A robot's upper arm is a shell in two halves, split along the arm's axis. The other half exists; this one closes the arm and shares its loads. Lengths run down from the shoulder, x points away from the body, y out of the split.

- Bearing sleeve on the axis, 41 mm across, from 114 to 140 mm. The halves must grip it. A 28 mm tube enters it from above and turns.
- Twist servo: 33.5 mm wide across the split, from 160.5 to 204.5 mm, x -13.75 to 44.75. M2.5 threads in its side at x 8, 194.5 mm and x 40, 170.5 mm.
- Elbow servo: same width, x ±22, from 210 mm on. M2.5 threads at x ±12, 215 mm. Its plug, 10 x 5 mm, goes in at x 22, 217 mm, and needs a way 11 mm wide across the split.
- A fork swings round the elbow axis at 255 mm; keep 40 mm of radius clear beyond x ±22.
- The other half takes 2.9 mm thread-forming screws at x ±18.5, 107.5 mm.
- Elbow stall 10.6 N m. Twenty a year. It must come off for service.

The shell is also the arm's structure: it carries the elbow's torque from one servo to the bearing sleeve. Sintered PA12 gives pockets, screw wells and a smooth outside in one piece.

The wall is 2.5 mm. The elbow servo sits in a close pocket, and the twist servo bears on two 9 mm posts. Two M2.5 screws hold each, with heads sunk in wells and 2.5 mm of nylon under them. The body swells to x 50, because the twist servo's tail reaches 44.75. That alone is not enough: at the tail, 160 mm down, a room with square corners would leave under 0.5 mm of wall. So the rooms of both servos have corners rounded to 4 mm, like those of their cases, which leaves over 1 mm there.

The sleeve lies in a half bore of 41 mm with a thickened wall. At stall it takes a couple of roughly 10.6 / 0.017 = 620 N over its 26 mm. Two screws just above it draw the halves together. The cover ends 0.3 mm short of the split, so the halves bear on sleeve and servos and never on each other.

The lower end is cut back to a 40 mm radius beside the elbow servo, which lets the fork swing. With six screws out the cover lifts off. The tube's foot is pinned to the twist servo, so two more screws, through the other half into that servo, free it together with the tube and its bearings.

CAD program (CadQuery, mm):

```python
"""Upper arm cover. z points up from the shoulder, so the brief's lengths are negative here."""

import math
import cadquery as cq

CLEAR = {2.5: 2.9, 3: 3.4}  # clearance holes
CAP_HEAD = {2.5: 4.5, 3: 5.5}  # ISO 4762
WALL = 2.5
SERVO_WIDTH, SERVO_HEAD, SERVO_TAIL, SERVO_HEIGHT, SERVO_CORNER = 33.5, 13.75, 44.75, 44, 4  # the case of an XM540
SERVO_HORN, SERVO_PROUD = 26, 2.5
SERVO_ROWS, SERVO_GAP, SIDE_SCREW = (8, 40), 12, 2.5
HORN_Z = SERVO_HEIGHT / 2 + SERVO_PROUD
POCKET_PLAY = 0.3
PLUG_ROOM = 11  # width of every way for a servo's plug of 10 x 5
SERVO_STAND = 2.5  # printed wall under the head of a servo's screw
BEARING, BEARING_GAP = (25, 37, 7), 10  # 6805, two with a spacer between them
PACK = 2 * BEARING[2] + BEARING_GAP
LIP_BORE = 33.5
UPPER_ARM = 255
TUBE_D = 28
SPINDLE_FOOT = 14
ADAPTER_T = 4
SLEEVE_D, SLEEVE_LENGTH = 41, PACK + 2  # the turned seat of an arm's twist bearings
FOOT, RELIEF = 154, 40
SLEEVE_BOSS, CLAMP_X, CLAMP_UP, CLAMP_GRIP = 48, 18.5, 8.5, 3  # the screws that draw an arm's half shells shut on the sleeve
SHELL_GAP = 0.6  # between half shells, so that they bear on what they hold and not on each other
UPPER_ROWS = [(-241, -24.5, 24.5, -20, 20, 4), (-229, -25.5, 32, -21.5, 21.5, 3.8), (-216, -26, 46, -24.5, 24.5, 3.5), (-202, -26, 50, -26, 26, 3.4), (-164, -26, 49, -26, 26, 3.4),
              (-135, -25, 33, -24.5, 24.5, 2.4), (-108, -23.5, 25, -22.5, 22.5, 2.2), (-76, -17.5, 17.5, -17.5, 17.5, 2)]


def sin(degrees):
    return math.sin(math.radians(degrees))


def cos(degrees):
    return math.cos(math.radians(degrees))


def block(x, y, z):
    """A box between two x, two y and two z."""
    return cq.Workplane("XY", origin=(x[0], y[0], z[0])).box(x[1] - x[0], y[1] - y[0], z[1] - z[0], centered=False)


def bore(z, d, height):
    """A cylinder that stands on a level of the arm's axis."""
    return cq.Workplane("XY", origin=(0, 0, z)).circle(d / 2).extrude(height)


def screw_seats(spots, y, d, grip, room=60):
    """Clearance holes through a printed wall, and wells for the heads. The spots are (z, x)."""
    holes = cq.Workplane("ZX", origin=(0, y, 0)).pushPoints(spots).circle(CLEAR[d] / 2).extrude(-(grip + 0.5))
    wells = cq.Workplane("ZX", origin=(0, y, 0)).pushPoints(spots).circle((CAP_HEAD[d] + 0.7) / 2).extrude(room)
    return holes.union(wells)


def blend(rows, share):
    """The row at a share of the way, on curves that pass through all rows and never overshoot them."""
    steps = [math.hypot(b[0] - a[0], max(abs(v - u) for u, v in zip(a[1:5], b[1:5]))) for a, b in zip(rows, rows[1:])]
    rates = [[(v - u) / h for u, v in zip(a, b)] for a, b, h in zip(rows, rows[1:], steps)]
    slopes = [rates[0], *([2 * p * q / (p + q) if p * q > 0 else 0 for p, q in zip(a, b)] for a, b in zip(rates, rates[1:])), rates[-1]]
    s, k = share * sum(steps), 0
    while k < len(steps) - 1 and s > steps[k]:
        s, k = s - steps[k], k + 1
    t, h = s / steps[k], steps[k]
    return [(1 + 2 * t) * (1 - t) ** 2 * a + t * (1 - t) ** 2 * h * p + t * t * (3 - 2 * t) * b + t * t * (t - 1) * h * q for a, b, p, q in zip(rows[k], rows[k + 1], slopes[k], slopes[k + 1])]


def skin_point(rows, share, angle, wall):
    """A point that lies wall under the skin, square to it."""

    def outside(share, angle):
        z, x0, x1, y0, y1, full = blend(rows, share)
        r = (abs(cos(angle)) ** full + abs(sin(angle)) ** full) ** (-1 / full)
        return cq.Vector((x0 + x1) / 2 + (x1 - x0) / 2 * r * cos(angle), (y0 + y1) / 2 + (y1 - y0) / 2 * r * sin(angle), z)

    point = outside(share, angle)
    if not wall:
        return point
    normal = (outside(share, angle + 0.01) - point).cross(outside(share + 1e-4, angle) - point).normalized()
    return point - normal * wall


def skin(rows, wall=0, sections=14, points=24, start=180):
    """A smooth body through rows of (z, x0, x1, y0, y1, fullness): 2 is an ellipse, 4 nearly square. With wall, the room inside it."""
    wires = []
    for i in range(sections):
        level, outline = skin_point(rows, i / (sections - 1), 45, wall).z, []
        for j in range(points):
            share, angle = i / (sections - 1), start + j * 360 / points
            for _ in range(3 if wall else 1):
                point = skin_point(rows, share, angle, wall)
                share += max(-0.01, min(0.01, (level - point.z) * 1e-3 / (skin_point(rows, share + 1e-3, angle, wall).z - point.z)))
            outline.append(cq.Vector(point.x, point.y, level))
        edge = cq.Edge.makeSpline(outline, periodic=True, parameters=list(range(points + 1)))
        wires.append(cq.Wire.assembleEdges([edge]))
    return cq.Workplane(obj=cq.Solid.makeLoft(wires))


def servo_pocket():
    """Room for a servo; its broad sides bear on the pocket, whose corners are rounded like the case's to spare the wall."""
    case = (
        cq.Workplane("XY", origin=((SERVO_TAIL - SERVO_HEAD) / 2, 0, 0))
        .box(SERVO_HEAD + SERVO_TAIL + 0.6, SERVO_WIDTH, SERVO_HEIGHT + 0.6)
        .edges("|Z")
        .fillet(SERVO_CORNER)
    )
    horns = cq.Workplane("XY").circle(SERVO_HORN / 2 + 0.5).extrude(HORN_Z + 0.5, both=True)
    return case.union(horns)


low, top = SPINDLE_FOOT - FOOT, UPPER_ROWS[-1][0]
twist_z = -FOOT - ADAPTER_T - HORN_Z
screw_y = SERVO_WIDTH / 2 + SERVO_STAND

# The screws that hold the half shell to the twist servo, and to the servo at the link's end
twist_spots = [(twist_z - SERVO_GAP, SERVO_ROWS[0]), (twist_z + SERVO_GAP, SERVO_ROWS[1])]
end_spots = [(SERVO_ROWS[1] - UPPER_ARM, x) for x in (-SERVO_GAP, SERVO_GAP)]
clamp_spots = [(low + PACK + CLAMP_UP, x) for x in (-CLAMP_X, CLAMP_X)]

room = (
    skin(UPPER_ROWS, WALL)
    .cut(bore(low, SLEEVE_BOSS, SLEEVE_LENGTH + WALL))
    .cut(block((-60, 60), (-60, 60), (low - 2, low - 2 + WALL)))
    .cut(block((-60, 60), (-60, 60), (low + SLEEVE_LENGTH, low + SLEEVE_LENGTH + WALL)))
    .cut(block((-60, 60), (-12, 7), (low + PACK, low + PACK + CLAMP_UP + 5)))
    .cut(block((-60, 60), (-60, 60), (top - 4, top + 10)))
    .cut(block((-60, 60), (-60, 60), (-UPPER_ARM, SERVO_TAIL - UPPER_ARM + 1)))
    .cut(cq.Workplane("ZX", origin=(0, screw_y - SERVO_STAND - 1, 0)).pushPoints(twist_spots).circle(9 / 2).extrude(40))
)

pocket = servo_pocket()
relief = (
    cq.Workplane("YZ", origin=(SERVO_HEIGHT / 2 + 0.3, 0, -UPPER_ARM))
    .circle(RELIEF)
    .extrude(50)
    .mirror("YZ", union=True)
)

shell = (
    skin(UPPER_ROWS)
    .cut(room)
    .cut(bore(low - 3, LIP_BORE, 4))
    .cut(bore(low, TUBE_D + 1.2, 200))
    .cut(bore(low, SLEEVE_D, SLEEVE_LENGTH + POCKET_PLAY))
    .cut(pocket.translate((0, 0, twist_z)))
    .cut(pocket.rotate((0, 0, 0), (0, 1, 0), -90).translate((0, 0, -UPPER_ARM)))
    .cut(relief)
    # for the end servo's plug
    .cut(block((SERVO_HEIGHT / 2, SERVO_TAIL), (-PLUG_ROOM / 2, PLUG_ROOM / 2), (-UPPER_ARM, SERVO_TAIL - UPPER_ARM + 2)))
    .cut(screw_seats(twist_spots, screw_y, SIDE_SCREW, SERVO_STAND))
    .cut(screw_seats(end_spots, screw_y, SIDE_SCREW, SERVO_STAND))
    .cut(screw_seats(clamp_spots, CLAMP_GRIP + SHELL_GAP / 2, 3, CLAMP_GRIP))
)

half = shell.intersect(block((-60, 60), (SHELL_GAP / 2, 60), (-UPPER_ARM, 0)))

result = half
```
